- Clamps 1.2 x 232 mm strip on a flat lower die, guides the punches and strips them.
- Datum: shoe's exit end, strip centreline; stripper's back z=0, strip z=30. Slashes list values in turn.
- Punches, 1 mm corners:
  - centre, mirrored: (733,2) (724,3) (720,10/28) (712,28) (699/690,40) (690/682,34) (682,27) (688,22/3) (679,2)
  - pitch: (778.4–843,-124–-105)
  - front wing: (622/676,-118) (676,-106) (669,-104) (667,-93) (658,-89/-77) (630,-77/-83) (637,-85/-93) (622,-106)
  - rear wing: (620,124/107) (637,93/85) (630,83/77) (658,77/89) (667,93) (669,104) (689,106/124)
  - slots, ±y: (752/783,53) (783/760,65) (760,75) (765,80) (760,85) (752,77)
- Round punches: 8 mm (840,±40), 5 mm (808,±58) (810,±89); 10 mm shanks enter 12 mm.
- 30 mm bushes: (598/870,±158).
- 7.97 mm pilots: (582/646.5/711/775.5,±40).
- 5.9 mm sprung ejectors: (596/725/761/790,±41) (634,±45) (660,±36) (699,±49).
- M12 bolts: (628/844,±163) (598,±57) (812,15) (749,-24).
- Lower-half parts enter: (706–751/818–863,104–133) (720–758,-131–-102) (764–780.4,-124–-105); lifters (731,85) (693,-82); misfeed stop (772,-138) to front edge.
- Springs: 43 kN.
- M20 nut: (904,0).
- One yearly.

Punches rub in this plate on every stroke, so it is D2 tool steel hardened to 56 HRC. It is milled, drilled and tapped while soft. After hardening it is ground, and the punch openings are wire-cut with 0.02 mm of gap a side.

The plate is 31 mm thick, with a channel 264 mm wide and 1 mm deep for the strip. The 1.2 mm strip stands 0.2 mm out of it, so the springs press on the strip and not on the rims.

Round punches get 11 mm bores from the back, 13 mm deep, which clear their shanks by 1 mm. The rest of each hole guides the point. Guide bushes are bonded into seats 0.05 mm larger than they are.

Pilots stand in blind seats 14 mm deep, each held by an M4 screw from behind. Ejectors and their springs sit in 8.5 mm bores closed by M10 plugs. Windows and a 14 mm deep groove make room for the lower half's parts, and 5 mm holes let air out.

The model, in CadQuery:

```python
"""Cutting stripper."""

import cadquery as cq

FRONT, REAR = -1, 1


def on(side, points):
    """Places or corners of the rear side, put on the given side."""
    return [(x, side * y) for x, y in points]


def both(*points):
    return on(FRONT, points) + on(REAR, points)


def symmetric(half):
    return half + on(FRONT, half)[::-1]


def rectangle(x0, x1, y0, y1):
    return [(x0, y0), (x1, y0), (x1, y1), (x0, y1)]


STRIP_T, PITCH = 1.2, 64.5
CHANNEL_W, CHANNEL_DEPTH = 264, 1
TRAVEL = 14
RESERVE = 4  # left behind the strippers at the bottom of the stroke, for sharpening, thick strip or a slug
GAP = TRAVEL + RESERVE
PUNCH_ENTRY = 1.8  # into the lower die
SHOE_L = 930
SHOE_T = 45
PLATE_W, PLATE_R, EDGE = 368, 2, 1
CUT_X = (573, 894)
RISER_T, BACKING_T, PUNCH_PLATE_T = 31, 12, 28  # division of the stacks
STRIPPER_T, PAD_T = 31, 30
FORM_BACKING_Z = SHOE_T
FORM_PLATE_Z = FORM_BACKING_Z + BACKING_T
FORM_PUNCH_Z = FORM_PLATE_Z + PUNCH_PLATE_T
CARRIER_Z = FORM_PUNCH_Z + GAP
PAD_Z = CARRIER_Z + STRIPPER_T
CUT_BACKING_Z = SHOE_T + RISER_T
CUT_PLATE_Z = CUT_BACKING_Z + BACKING_T
STRIPPER_Z = CUT_PLATE_Z + PUNCH_PLATE_T + GAP
FACE_Z = PAD_Z + PAD_T
WORK_Z = FACE_Z - TRAVEL  # the strip's near face at the bottom of the stroke
TIP_Z = WORK_Z + (STRIP_T + PUNCH_ENTRY)
LINER_BOND = 0.05
GUIDE_GAP = 0.02
ENTRY_NOTCH_X, ENTRY_NOTCH_D = 908, 80
LINER_D = 30
CUT_PINS = both((598, 158), (870, 158))
PIERCE_X, PILOT_Y, PILOT_ROWS = 840, 40, 11
PILOT_X = [PIERCE_X - PITCH * (row + 1) for row in range(PILOT_ROWS)]
CUT_PILOTS = both(*[(x, PILOT_Y) for x in PILOT_X if x > CUT_X[0]])
PILOT_D = 8
PILOT_M, PILOT_SEAT, PILOT_GRIP = 4, 14, 8  # in the cutting stripper they have no head: they stand in blind seats, screwed from behind
CUT_EJECTORS = both((596, 41), (634, 45), (660, 36), (699, 49), (725, 41), (761, 41), (790, 41))
EJECTOR_D = 6
EJECTOR_HEAD_T = 3
EJECTOR_BORE = 8.5
EJECTOR_SPRING = {"wire": 0.8, "outer": 7.5, "active_coils": 5, "free_length": 16, "fitted_length": 12}
EJECTOR_ROOM = EJECTOR_SPRING["fitted_length"] + EJECTOR_HEAD_T
EJECTOR_PLUG, PLUG_SINK = 10, 1  # screw plugs, one diameter long, below the cutting stripper's back
PLUG_Z = STRIPPER_Z + PLUG_SINK
PILOT_Z, EJECTOR_Z = FACE_Z - PILOT_SEAT, PLUG_Z + EJECTOR_PLUG
BOLT_M = 12
BOLT_THREAD = 18
CUT_BOLTS = both((628, 163), (844, 163), (598, 57)) + [(812, 15), (749, -24)]
EYE_M, EYE_DEPTH = 12, 22
STRIPPER_EYES = [(694, 157), (677, -156), (787, 114), (795, -144)]
CUT_TOOLING = [(613, 143), (638, -141)] + both((855, 143))

TRIM_R = 1
NOTCH_X, NOTCH_Y, NOTCH_L = 843, (-124, -105), PITCH + 0.1  # the side notch lets the strip feed one pitch; the pilots draw back the rest
SLOT_CORNERS = [(752, 53), (783, 53), (783, 65), (760, 65), (760, 75), (765, 80), (760, 85), (752, 77)]
TRIMS = {
    "Centre punch": symmetric([(733, 2), (724, 3), (720, 10), (720, 28), (712, 28), (699, 40), (690, 40), (690, 34),
                               (682, 34), (682, 27), (688, 22), (688, 3), (679, 2)]),
    "Pitch punch": rectangle(NOTCH_X - NOTCH_L, NOTCH_X, *NOTCH_Y),
    "Front wing punch": [(622, -118), (676, -118), (676, -106), (669, -104), (667, -93), (658, -89), (658, -77),
                         (630, -77), (630, -83), (637, -85), (637, -93), (622, -106)],
    "Rear wing punch": [(620, 124), (620, 107), (637, 93), (637, 85), (630, 83), (630, 77), (658, 77), (658, 89),
                        (667, 93), (669, 104), (689, 106), (689, 124)],
    "Front slot punch": on(FRONT, SLOT_CORNERS),
    "Rear slot punch": SLOT_CORNERS,
}
SHANK_D = 10
POINT_L = 25
HOLE_D = 5
PILOT_PUNCHES, HOLE_PUNCHES = both((PIERCE_X, PILOT_Y)), both((808, 58), (810, 89))
ROUND_PUNCHES = PILOT_PUNCHES + HOLE_PUNCHES
WINDOW_R = 7
WINDOWS = [rectangle(*box) for box in ((706, 751, 104, 133), (818, 863, 104, 133), (720, 758, -131, -102))]
STOP_GROOVE, STOP_CROSS, STOP_DEPTH = (772, -138, 22), (774, -161, 38, 12), 14  # x, y, width; x, y, length, width
PITCH_STOP = rectangle(764, NOTCH_X - NOTCH_L + 2 * TRIM_R, *NOTCH_Y)  # room for the stop that the notch's shoulder meets
LIFTER_RELIEFS = [(731, 85), (693, -82)]
STRIPPER_VENTS = both((598, 96), (865, 84), (583, 173)) + [
    (652, 158), (759, 152), (808, 157), (694, 79), (759, 26), (601, 0), (654, 0),
    (728, -64), (715, -151), (832, -153), (885, -173), (772, -176)]
TAP_DRILL = {4: 3.3, 6: 5, 8: 6.8, 10: 8.5, 12: 10.2, 16: 14}
CLEARANCE = {4: 4.5, 6: 6.6, 8: 9, 10: 11, 16: 17.5}
COUNTERBORE = {4: 8, 6: 11, 8: 14, 10: 18}


class Holes:
    """One row of a hole chart."""

    def __init__(self, kind, d, at, depth=0, back=False):
        self.kind = kind  # jig (drilled first of all), drill, flat (flat-bottomed), tap, ream, and last wire, sink (both spark-eroded) or grind
        self.d = d
        self.at = at
        self.depth = depth  # 0: through
        self.back = back  # measured from the back


def tapped(m, at, depth, back=False):
    return [Holes("drill", TAP_DRILL[m], at), Holes("tap", m, at, depth, back)]


def screw_seats(m, at, depth, back=False):
    return [Holes("drill", CLEARANCE[m], at, 0, back), Holes("flat", COUNTERBORE[m], at, depth, back)]


PILOT_DEPTH, EJECTOR_DEPTH = PILOT_Z - STRIPPER_Z, EJECTOR_Z - STRIPPER_Z
SHANK_ROOM = TIP_Z - POINT_L + GAP + 1 - STRIPPER_Z
STRIPPER_HOLES = [
    Holes("wire", LINER_D + LINER_BOND, CUT_PINS), Holes("drill", 10, LIFTER_RELIEFS), Holes("drill", 5, STRIPPER_VENTS), Holes("jig", 5, CUT_TOOLING),
    Holes("grind", PILOT_D + 2 * GUIDE_GAP, PILOT_PUNCHES), Holes("wire", HOLE_D + 2 * GUIDE_GAP, HOLE_PUNCHES),
    Holes("flat", SHANK_D + 1, ROUND_PUNCHES, SHANK_ROOM, True),
    Holes("sink", PILOT_D, CUT_PILOTS, STRIPPER_T - PILOT_DEPTH), *screw_seats(PILOT_M, CUT_PILOTS, PILOT_DEPTH - PILOT_GRIP, back=True),
    Holes("ream", EJECTOR_D, CUT_EJECTORS), Holes("flat", EJECTOR_BORE, CUT_EJECTORS, EJECTOR_DEPTH + EJECTOR_ROOM, True),
    Holes("tap", EJECTOR_PLUG, CUT_EJECTORS, EJECTOR_DEPTH + 3, True),
    *tapped(BOLT_M, CUT_BOLTS, BOLT_THREAD + 4, back=True), *tapped(EYE_M, STRIPPER_EYES, EYE_DEPTH)]


def opening(corners, radius, gap=0):
    """A through opening: a polygon with rounded corners, grown by a gap."""
    profile = (
        cq.Workplane("XY")
        .polyline(corners).close()
        .extrude(-STRIPPER_T)
        .edges("|Z").fillet(radius)
        .faces(">Z").wires().toPending()
    )
    if gap:
        profile = profile.offset2D(gap)
    return profile.extrude(STRIPPER_T, combine=False)


# plate with the entry notch and chamfered rims
mid_x = sum(CUT_X) / 2
stripper = (
    cq.Workplane("XY")
    .center(mid_x, 0)
    .rect(CUT_X[1] - CUT_X[0], PLATE_W)
    .extrude(STRIPPER_T)
    .cut(cq.Workplane("XY").center(ENTRY_NOTCH_X, 0).circle(ENTRY_NOTCH_D / 2).extrude(STRIPPER_T))
    .edges("|Z").fillet(PLATE_R)
    .faces("|Z").edges().chamfer(EDGE)
)

# holes of the chart
for row in STRIPPER_HOLES:
    depth = row.depth or STRIPPER_T
    z = 0 if row.back else STRIPPER_T - depth
    stripper = stripper.cut(
        cq.Workplane("XY", origin=(0, 0, z)).pushPoints(row.at).circle(row.d / 2).extrude(depth)
    )

# shaped openings
for corners in [*TRIMS.values(), PITCH_STOP]:
    stripper = stripper.cut(opening(corners, TRIM_R, GUIDE_GAP))
for corners in WINDOWS:
    stripper = stripper.cut(opening(corners, WINDOW_R))

# strip channel
stripper = stripper.cut(
    cq.Workplane("XY", origin=(mid_x, 0, STRIPPER_T)).box(SHOE_L, CHANNEL_W, 2 * CHANNEL_DEPTH)
)

# groove and cross slot for the stop
groove_l = 2 * (STOP_GROOVE[1] + PLATE_W / 2) + STOP_GROOVE[2]
stripper = stripper.cut(
    cq.Workplane("XY", origin=(STOP_GROOVE[0], -PLATE_W / 2, STRIPPER_T))
    .slot2D(groove_l, STOP_GROOVE[2], 90)
    .extrude(-STOP_DEPTH)
).cut(
    cq.Workplane("XY", origin=(*STOP_CROSS[:2], STRIPPER_T))
    .slot2D(*STOP_CROSS[2:])
    .extrude(-STOP_DEPTH)
)

result = stripper
```
